- Clamps a tiller arm to a rudder stock and keeps the rudder from dropping out of the boat.
- Datum: the stock's axis at the top of its bearing tube (6 mm outside, 4.1 bore).
- Stock: stainless, 4 mm, ending at z = 13; a flat 0.5 mm deep faces forward from z = 6 to 13.
- Tiller arm: brass sheet 1.5 mm thick with an 11.1 mm hole, its middle at z = 4.5, level with the pushrod.
- The pushrod's end comes within 11 mm of the axis, at full helm.
- Turns 40 degrees each way with 0.06 N m; a jammed rudder brings up to 0.54 N m.
- Must come off with a small key; wet.
- One a year.

The collar must hold a thread, take solder and run on a brass tube without rust. Free-cutting brass does all three, and the piece is turned in one setting, then reamed to 4.1 mm for the stock.

A 13 mm flange rides on the tube with 0.15 mm of play, so the rudder hangs from it. The flange is 3.6 mm high, which puts the arm's middle at the pushrod's level; the arm slips over the 11 mm body and is soldered on.

An M3 set screw enters from the front at 9.35 mm above the collar's foot, clear of the arm, and presses on the stock's flat, so torque doesn't depend on friction alone. The 11 mm body gives that screw 3.45 mm of thread, nearly seven turns. The collar is 13.35 mm high and reaches 0.5 mm past the stock's end.

The model, in build123d:

```python
"""Tiller collar. z = 0 is its foot, 0.15 mm above the top of the bearing tube; x runs aft."""

from build123d import *

TRAY_TOP = 412
STOCK_TOP = 437
RUDDER_TUBE_TOP = 424
RUDDER_BORE = 4.1
END_PLAY = 0.15
TILLER_THICK = 1.5
COLLAR_D, COLLAR_FLANGE_D, COLLAR_SCREW_Z = 11, 13, 433.5
GROMMET_LIP = 1
SERVO_SEAT = TRAY_TOP + GROMMET_LIP
HORN_TOP = 16.5
HORN_THICK = 2
ROD_Z = SERVO_SEAT + HORN_TOP - HORN_THICK / 2
UP = (Align.CENTER, Align.CENTER, Align.MIN)
DOWN = (Align.CENTER, Align.CENTER, Align.MAX)
ALONG_X = Rot(0, 90, 0)
CUT = Mode.SUBTRACT


def revolved(profile):
    """A body of revolution about z from (radius, height) corners."""
    with BuildPart() as part:
        with BuildSketch(Plane.XZ):
            Polygon(*profile, align=None)
        revolve(axis=Axis.Z)
    return part.part


def bore(place, d, length, align=UP):
    """Cuts a hole along the z of a place in the part that is being built."""
    with Locations(place):
        Cylinder(d / 2, length, align=align, mode=CUT)


TILLER_FOOT = RUDDER_TUBE_TOP + END_PLAY

seat, top = ROD_Z - TILLER_THICK / 2 - TILLER_FOOT, STOCK_TOP + 0.5 - TILLER_FOOT
with BuildPart() as part:
    add(revolved([(RUDDER_BORE / 2, 0), (COLLAR_FLANGE_D / 2, 0), (COLLAR_FLANGE_D / 2, seat), (COLLAR_D / 2, seat), (COLLAR_D / 2, top - 0.4), (COLLAR_D / 2 - 0.4, top), (RUDDER_BORE / 2, top)]))
    bore(Pos(0, 0, COLLAR_SCREW_Z - TILLER_FOOT) * ALONG_X, 3, COLLAR_D, DOWN)

result = part.part
```
